- Supports the cable side of a robot's shoulder joint and lets the harness through on the axis.
- Datum: joint axis and the cheek's outer face (z = 0, outward positive); x down, y rearward; mm.
- Cheek: bore Ø76, 8 thick, six M5 threads on Ø89 from 30°; recess Ø104 round the face.
- Bearing 50 × 65 × 7, inner ring carried here, from z = −11 to −18. The swinging arm's face is at z = −11.
- Ø6 setting pin passes at (−44.5, 0).
- Screwed to its outside: cap, four M3 on Ø64 at 45°; cable brackets, M3 at (44.5, ±5.2) and (27, ±5.2); earth screw M4 at (0, 32).
- Harness plugs need a free way of Ø40.
- Radial load 600 N, a little over twice the weight of the swinging arm and its payload. The joint swings; this part stands still.
- 400 a year.

The plugs set the size here. A Ø42 bore inside a Ø50 bearing leaves a 4 mm wall, and 600 N acting 3.5 mm from the journal's root bends it with less than 1 MPa.

All fits are round and on one axis, so I turn it from 7075-T6 and drill it afterwards. The strong alloy suits the outer bracket's M3 threads, which have only the 4 mm flange to hold in.

The flange is Ø102, inside the cheek's recess. A nose of Ø75.97 centres it in the bore and ends 1.5 mm short of the swinging arm. The journal is Ø50.01 for a light press. Its Ø53 shoulder touches the bearing's inner ring only, so the outer ring turns freely.

The bore is flared at both ends, so the harness meets no sharp edge. The pin gets a clearance hole, because the links it sets lie further in.

The model, in FreeCAD:

```python
"""J2 stub."""

import math
import FreeCAD as App
import Part
from FreeCAD import Vector


def polar(r, angle, at=(0, 0)):
    return at[0] + r * math.cos(math.radians(angle)), at[1] + r * math.sin(math.radians(angle))


def bolt_circle(d, count, start=0):
    return [polar(d / 2, start + 360 * k / count) for k in range(count)]


LEAD_IN = 0.5
ARM_HALF = 70  # half width of the lower barrel
PITCH = {3: 0.5, 4: 0.7, 5: 0.8, 6: 1, 8: 1.25, 10: 1.5}
CLEAR = {3: 3.4, 4: 4.5, 5: 5.5, 6: 6.6, 8: 9, 10: 11}  # ISO 273
THREAD_DEPTH = {3: 8, 4: 8, 6: 9}  # blind
seat, bore, flange, pcd, m = 81, 76, 102, 89, 5
bearing, way = (50, 65, 7), 42
FORK_FLANGE_T = 4
LIGHT_PRESS = 0.01
SETTING_PIN = (6, 44.5)
posts = bolt_circle(64, 4, 45)
BRACKET_HOLES = [(0, 5.2), (0, -5.2)]
BRACKET_T = 2.5
BRACKET_HEEL = 10
STUB_ANGLE_AT = 0  # place of the inner cable bracket, in degrees round each stub from the outer one
STUB_LEG_ROOM = 1.5
EARTH_AT = (0, 32)  # M4


def level(z):
    return App.Placement(Vector(0, 0, z), App.Rotation())


def half_section(points):
    """The section of a turned piece, from (radius, z) points."""
    return Part.Face(Part.makePolygon([Vector(r, 0, z) for r, z in points + points[:1]]))


def drill(part, face, points, d, depth):
    for x, y in points:
        part = part.cut(Part.makeCylinder(d / 2, depth, face.multVec(Vector(x, y, -depth))))
    return part


def tap(part, face, points, m, run_out=3):
    """Blind threads, drilled some pitches deeper."""
    depth = THREAD_DEPTH[m]
    part = drill(part, face, points, m, depth)
    return drill(part, face, points, m - PITCH[m], depth + run_out * PITCH[m])


def stub_section():
    r, nose_r, journal, way_r = flange / 2, bore / 2 - 0.015, (bearing[0] + LIGHT_PRESS) / 2, way / 2
    collar = ARM_HALF - seat
    end = collar - bearing[2]
    return [(way_r + 1.5, end), (journal - LEAD_IN, end), (journal, end + LEAD_IN), (journal, collar), (journal + 1.5, collar), (journal + 1.5, collar + 1.5),
            (nose_r - LEAD_IN, collar + 1.5), (nose_r, collar + 2), (nose_r, 0), (r, 0), (r, FORK_FLANGE_T - LEAD_IN), (r - LEAD_IN, FORK_FLANGE_T),
            (way_r + 3, FORK_FLANGE_T), (way_r, FORK_FLANGE_T - 3), (way_r, end + 1.5)]


def stub_angle_seat():
    """Its first axis points into the stub's bore."""
    r = way / 2 - STUB_LEG_ROOM + BRACKET_HEEL - BRACKET_T
    x, y = polar(r, STUB_ANGLE_AT)
    return App.Placement(Vector(x, y, FORK_FLANGE_T), App.Rotation(Vector(0, 0, 1), STUB_ANGLE_AT + 180))


top = level(FORK_FLANGE_T)
stub = half_section(stub_section()).revolve(Vector(0, 0, 0), Vector(0, 0, 1), 360)
stub = drill(stub, top, bolt_circle(pcd, 6, 30), CLEAR[m], FORK_FLANGE_T)
stub = drill(stub, top, [(-SETTING_PIN[1], 0)], CLEAR[SETTING_PIN[0]], FORK_FLANGE_T)
stub = drill(stub, top, [(pcd / 2, v) for _, v in BRACKET_HOLES] + posts, 3, 20)
stub = tap(stub, stub_angle_seat(), BRACKET_HOLES, 3)
stub = tap(stub, top, [EARTH_AT], 4)

result = stub.removeSplitter()
Part.show(result)
```
